The shoulder of our machining arm is driven by two pinions that climb round a fixed gear. That gear is yours, and it also carries the joint's end stops.

Datum is the end face of the iron trunnion that holds it, 350 mm across, with a 259.96 mm spigot standing 16 mm proud. Tap and ream it as you need. The pinions have 20 teeth of module 6 at 20°, shifted by +0.4, on centres 390 mm from the axis. Their teeth run from 0.5 mm below the datum to 66.5 mm above.

Two stop blocks bolt under the gear, opposite each other, each a 56° sector from 181 to 268 mm radius. The arm swings from 42° behind upright to 85° ahead of it, so the front block's middle lies 21.5° below level. In a crash each takes 115 kN at 304 mm radius.

Drive torque is 24.2 kNm continuous and 48.5 kNm peak. The pinions are biased against each other. Grease lubrication; 40 a year.

Pinions of 60 mm radius on 390 mm centres leave 330 mm for the gear, or 110 teeth of module 6. The centres are standard, so the gear takes a shift of −0.4 against the pinions' +0.4.

Each mesh carries 24.2 / 0.33 / 2 = 36.7 kN. Over 64 mm of face that is about 1,130 MPa, which calls for hardened teeth. The gear is flame-cut 42CrMo4, hobbed and induction-hardened. The biased pinions take up the play of unground flanks.

The crash sets the fastening: 2 × 115 kN × 0.304 m = 70 kNm. Sixteen M16 screws on a 306 mm circle hold about 38 kNm by friction, and four 16 mm dowels carry the rest at some 52 kN each.

Each stop block has four M16 screws from above, with sunk heads, and two 20 mm dowels. Their holes are blind, so the dowels can't escape, and 0.05 mm oversize, because hardening moves them.

CAD program (build123d, mm):

```python
"""Shoulder gear, on the trunnion's end face at z = 0; x points to the robot's front, and y down."""

import math
from typing import NamedTuple
from build123d import *

class Bolts(NamedTuple):
    """A pattern of screws; grip lies between the heads and the tapped face."""
    size: int
    length: int
    grip: float
    spots: tuple
    kind: str = "Cap screw"


class Dowel(NamedTuple):
    name: str
    d: int
    length: int


class Holes(NamedTuple):
    """Like holes, which run down the z of at."""
    at: Location
    spots: tuple
    d: float
    depth: float
    thread: float = 0
    pitch: float = 0
    thread_depth: float = 0
    sink_d: float = 0
    sink: float = 0
    ream: bool = False
    mouth: float = 0


class Seat(NamedTuple):
    """A ring that is machined out of a blank, from its floor up; wall is "bore", "spigot" or none."""
    at: Location
    outer: float
    inner: float
    height: float = 6
    wall: str = ""


class Gear(NamedTuple):
    module: int
    teeth: int
    width: float
    backlash: float = 0.25
    shift: float = 0

    @property
    def radius(self):
        return self.module * self.teeth / 2

    @property
    def tip(self):
        return self.module * (self.teeth + 2 + 2 * self.shift)


class Bearing(NamedTuple):
    bore: int
    outer: int
    width: int
    inner_bolts: Bolts = None
    outer_bolts: Bolts = None


class Needles(NamedTuple):
    """A needle bearing, which parts on the raceway of its inner ring."""
    bore: int
    raceway: int
    outer: int
    width: int


class Buffer(NamedTuple):
    """A polyurethane block on a steel plate, which lies on z = 0; length is that of both."""
    width: int
    height: int
    length: int
    bolts: Bolts


class Dog(NamedTuple):
    """A sector under a ring gear, with a nose of that depth between two buffers; their middles lie on radius, at angle to either side of x."""
    radii: tuple
    span: int
    depth: int
    radius: int
    angle: int
    buffer: Buffer
    bolts: Bolts
    dowels: tuple


class Motor(NamedTuple):
    side: int
    length: int
    pilot: int
    shaft: int
    shaft_length: int
    socket: int
    bolts: Bolts


class Reducer(NamedTuple):
    """Mounting face at z = 0, output below it, input offset along x."""
    pilot: int
    pilot_depth: int
    output: int
    reach: int
    flange: int
    flats: tuple
    flange_height: int
    cover: int
    cover_height: int
    offset: int
    neck: int
    top: int  # the motor's face, or the middle of the angle head
    motor: Motor
    bolts: Bolts
    output_bolts: Bolts = None
    elbow: int = 0  # y of the motor's face on an angle head
    output_dowels: tuple = ()


class Pivot(NamedTuple):
    """Shoulder or elbow; heights run along the axis from the arm's middle plane."""
    radius: int
    chamber: int
    hub_face: int
    hub_bore: int
    gap: int
    seat: int
    face: int
    cover: int
    collar: int
    bore: int
    spigot: int
    mount: int
    bell: tuple
    bearing: Bearing
    gear: Gear
    pinion: Gear
    reducer: Reducer
    gear_bolts: Bolts
    case_bolts: Bolts
    cover_bolts: Bolts
    hub_dowels: tuple
    gear_dowels: tuple
    nose_bearing: Needles
    sweep: tuple  # of the gear, as the arm sees it
    dog: Dog
    grease_angles: tuple  # of the near and the far bearing's nipple

    @property
    def dogs_at(self):
        return [turn(angle - sum(self.sweep) / 2) for angle in (180, 0)]

    @property
    def seat_depth(self):
        return math.ceil(self.bearing.width / 2) + 5

    @property
    def case_dowels(self):
        return ring(self.radius + self.chamber, 2)

    @property
    def scale_bolts(self):
        return lid_screws(ring(self.bearing.bore - SCALE_WEB, 6, 30))

    @property
    def scale_face(self):
        return self.seat + self.bearing.width + 1 + BRACKET_SCREWS.grip + (HEAD_SIZE[2] + SCALE_WIDTH) / 2 - self.scale_bolts.grip

    @property
    def centres(self):
        return self.gear.radius + self.pinion.radius

    @property
    def gear_face(self):
        return self.face + CASE_FLOOR + 4

    @property
    def lid(self):
        return math.ceil(self.gear_face + self.gear.width) + 4 + CASE_WALL


def polar(radius, angle):
    return radius * math.cos(math.radians(angle)), radius * math.sin(math.radians(angle))


def ring(circle, count, start=0):
    return tuple(polar(circle / 2, start + 360 * k / count) for k in range(count))


def fan(circle, *angles):
    return tuple(polar(circle / 2, side * angle) for side in (1, -1) for angle in angles)


def lid_screws(spots):
    return Bolts(5, 12, 4, spots, "Button screw")


CLEARANCE = {3: 3.4, 4: 4.5, 5: 5.5, 6: 6.6, 8: 9, 10: 11, 12: 13.5, 16: 17.5}
COUNTERBORE = {5: 10, 6: 11, 8: 15, 10: 17.5, 12: 20, 16: 26}
STOCK = 4
LEAD_IN = 0.8
PLAY = 0.04
PRESSURE_ANGLE = 20
LIMITS = {"swivel": (-180, 180), "shoulder": (-42, 85), "elbow": (-85, 55), "roll": (-300, 300), "bend": (-120, 120), "flange": (-300, 300)}
DOWN = Rot(180, 0, 0)
MOTOR_FLANGE = 12
LARGE_MOTOR = Motor(145, 275, 130, 32, 58, 40, Bolts(10, 30, MOTOR_FLANGE, ring(165, 4, 45)))
FLANGE_ANGLES = (42, 57, 72, 108, 123, 138)
OPEN_ANGLES = (90, *FLANGE_ANGLES[3:], -90, *(-angle for angle in FLANGE_ANGLES))  # those that an angle head leaves free
LARGE_REDUCER = Reducer(270, 55, 230, 68, 350, (150, 150), 42, 270, 92, 120, 100, 152, LARGE_MOTOR,
                        Bolts(12, 50, 30, tuple(polar(158, angle) for angle in OPEN_ANGLES)), Bolts(12, 40, 20, ring(160, 12)),
                        elbow=165, output_dowels=ring(156, 2, 15))
LARGE_BELL = ((165, 45), (140, 120), (95, 146))  # pinion housings: radius, and how far below the mounting face it begins
CASE_FLOOR = 28
CASE_WALL = 14
CASE_ANGLES = tuple(first + 15 * k for first in (7.5, 127.5) for k in range(4))
BUFFER_SCREWS = Bolts(6, 12, 5, ((0, -20), (0, 20)))
SHOULDER_DOG = Dog((181, 268), 56, 105, 304, 14, Buffer(60, 70, 80, BUFFER_SCREWS), Bolts(16, 60, 32, fan(496, 10) + fan(400, 21)), fan(490, 22))
SHOULDER = Pivot(370, 341, 255, 310, 265, 320, 425, 482, 410, 226, 260, 665, LARGE_BELL,
                 Bearing(350, 540, 45, Bolts(12, 120, 97, ring(385, 24)), Bolts(12, 55, 32, ring(505, 24, 180 / 24))),
                 Gear(6, 110, 64, shift=-0.4), Gear(6, 20, 67, shift=0.4), LARGE_REDUCER,
                 Bolts(16, 70, 42, ring(306, 16)), Bolts(10, 110, 92, fan(708, *CASE_ANGLES)), Bolts(6, 50, 38, ring(716, 18, 2)),
                 fan(385, 37.5, 142.5), fan(306, 56, 124), Needles(50, 58, 72, 22), tuple(-end for end in LIMITS["shoulder"][::-1]),
                 SHOULDER_DOG, (210, 90))
DOWEL = Dowel("Dowel", 10, 24)
DRIVE_DOWEL = Dowel("Drive dowel", 16, 40)
STOP_DOWEL = Dowel("Stop dowel", 20, 50)
STOP_DOWEL_SLIP = 0.05
ROLL_GEAR_RECESS = 4
SCALE_WIDTH = 20
SCALE_WEB = 20
HEAD_SIZE = (16, 36, 16)
BRACKET_SPAN = 88
BRACKET_SCREWS = Bolts(5, 16, 6, ((BRACKET_SPAN, -22), (BRACKET_SPAN, 22)))


def up(z):
    return Pos(0, 0, z)


def turn(angle):
    return Rot(0, 0, angle)


def outline(corners):
    """A polygon; a corner's third number is its radius, or if negative its chamfer."""
    with BuildSketch() as sketch:
        with BuildLine():
            Polyline([corner[:2] for corner in corners], close=True)
        make_face()
        for x, y, size in (corner for corner in corners if len(corner) == 3):
            (fillet if size > 0 else chamfer)(sketch.vertices().sort_by_distance((x, y, 0))[0], abs(size))
    return sketch.sketch


def spun(corners):
    """The outline of (radius, z) corners, revolved about z."""
    with BuildPart() as body:
        revolve(Plane.XZ * outline(corners), Axis.Z)
    return body.part


def cleared(at, bolts, through, under_head=None):
    """Clearance holes from the face at; counterbored where less than the wall lies under the heads."""
    sink = max(through - (under_head or bolts.grip), 0)
    return Holes(at, bolts.spots, CLEARANCE[bolts.size], through + 1, sink_d=COUNTERBORE[bolts.size] if sink else 0, sink=sink)


def reamed(at, spots, dowel=DOWEL, through=0):
    return Holes(at, spots, dowel.d, (through or dowel.length / 2) + 2, ream=True)


def stop_dowel_holes(at, dog, oversize=0):
    """The dowels are pressed into the dog, and slide into the gear, whose holes move in the quench."""
    return Holes(at, dog.dowels, STOP_DOWEL.d + oversize, STOP_DOWEL.length / 2 + PLAY, ream=True)


def drill(groups):
    """Cuts the holes out of the part that is being built."""
    tools = []
    for holes in groups:
        r, wide = holes.d / 2, max(holes.thread, holes.d) / 2
        corners = [(0, 0.5), (wide, 0.5)]
        if holes.sink:
            corners = [(0, 0.5), (holes.sink_d / 2, 0.5), (holes.sink_d / 2, -holes.sink), (wide, -holes.sink)]
        if holes.mouth:
            corners = [(0, 0.5), (holes.mouth / 2 + 0.5, 0.5), (wide, wide - holes.mouth / 2)]
        if holes.thread:
            corners += [(wide, -holes.thread_depth), (r, -holes.thread_depth)]
        tool = spun([*corners, (r, -holes.depth), (0, -holes.depth - 0.6 * r * (not holes.ream))])
        tools += [holes.at * Pos(*spot) * tool for spot in holes.spots]
    add(tools, mode=Mode.SUBTRACT, clean=False)


def machine(seats):
    """Cuts the seats, with their lead-ins, out of the part that is being built."""
    tools = []
    for seat in seats:
        outer, inner, top, lip = seat.outer / 2, seat.inner / 2, seat.height + 1, LEAD_IN + 1
        outside = [(outer, top - lip), (outer + lip, top)] if seat.wall == "bore" else [(outer, top)]
        inside = [(inner - lip, top), (inner, top - lip)] if seat.wall == "spigot" else [(inner, top)]
        tools.append(seat.at * spun([(inner, 0), (outer, 0), *outside, *inside]))
    add(tools, mode=Mode.SUBTRACT)


def bore(mouth, d, depth, ledge=22):
    return Seat(mouth * up(-depth), d, max(d - 2 * ledge, 0), depth, "bore")


def tooth_gaps(gear, z0, z1):
    """The gaps that a 20 degree hob leaves; the first is centred on x."""
    m, radius, alpha = gear.module, gear.radius, math.radians(PRESSURE_ANGLE)
    half, nose = math.pi * m / 4 + gear.backlash / 2, 0.2 * m

    def generated(across, depth, slope):
        depth -= gear.shift * m
        along = depth * math.tan(slope)
        return Vector(radius - depth, along).rotate(Axis.Z, math.degrees((across - along) / radius))

    corner = half - 1.25 * m * math.tan(alpha) - nose * math.tan(math.pi / 4 - alpha / 2)
    steep = math.pi / 2 - alpha
    root = [generated(corner + nose * math.sin(a), 1.25 * m - nose + nose * math.cos(a), a) for a in (0, 0.75 * steep, steep)]
    flank = [root[-1], *(generated(half - d * m * math.tan(alpha), d * m, steep) for d in (0.5, 0, -0.5, -1.1))]
    with BuildPart() as gap:
        with BuildSketch(Plane.XY.offset(z0)):
            with BuildLine():
                side = [ThreePointArc(*root), Spline(*flank)]
                mirror(side, Plane.XZ)
                Line(root[0], (root[0].X, -root[0].Y))
                Polyline(flank[-1], (radius + 2 * m, 0), (flank[-1].X, -flank[-1].Y))
            make_face()
        extrude(amount=z1 - z0, dir=(0, 0, 1))
    return [turn(360 * k / gear.teeth) * gap.part for k in range(gear.teeth)]


class Wheel(NamedTuple):
    """A ring gear that is cut from plate."""
    gear: Gear
    bore: int
    holes: list
    fixture_circle: int
    recess: int = 0
    pockets: tuple = ()

    @property
    def fixture(self):
        return Holes(up(self.gear.width), ring(self.fixture_circle, 5, 18), 9, self.gear.width + 1)

    @property
    def seats(self):
        top = up(self.gear.width)
        return [bore(top, self.recess, ROLL_GEAR_RECESS, 32)] if self.recess else [bore(DOWN, self.bore, self.gear.width + 0.8)]


def pivot_wheel(pivot):
    holes = [cleared(up(pivot.gear.width), pivot.gear_bolts, pivot.gear.width), reamed(DOWN, pivot.gear_dowels, DRIVE_DOWEL, pivot.gear.width),
             *(cleared(at * up(pivot.gear.width), pivot.dog.bolts, pivot.gear.width) for at in pivot.dogs_at),
             *(stop_dowel_holes(at * DOWN, pivot.dog, STOP_DOWEL_SLIP) for at in pivot.dogs_at)]
    return Wheel(pivot.gear, pivot.spigot, holes, 2 * pivot.gear.radius - 90)


wheel = pivot_wheel(SHOULDER)

with BuildPart() as gear:
    with BuildSketch():
        Circle(wheel.gear.tip / 2)
        Circle(wheel.bore / 2 - (0 if wheel.recess else STOCK), mode=Mode.SUBTRACT)
    extrude(amount=wheel.gear.width)
    machine(wheel.seats)
    for pocket in wheel.pockets:
        with BuildSketch(Plane(pocket.at)):
            RectangleRounded(pocket.width, pocket.length, pocket.corner)
        extrude(amount=-pocket.depth, mode=Mode.SUBTRACT)
    drill([wheel.fixture, *wheel.holes])
    add(tooth_gaps(wheel.gear, -1, wheel.gear.width + 1), mode=Mode.SUBTRACT, clean=False)

result = gear.part
```
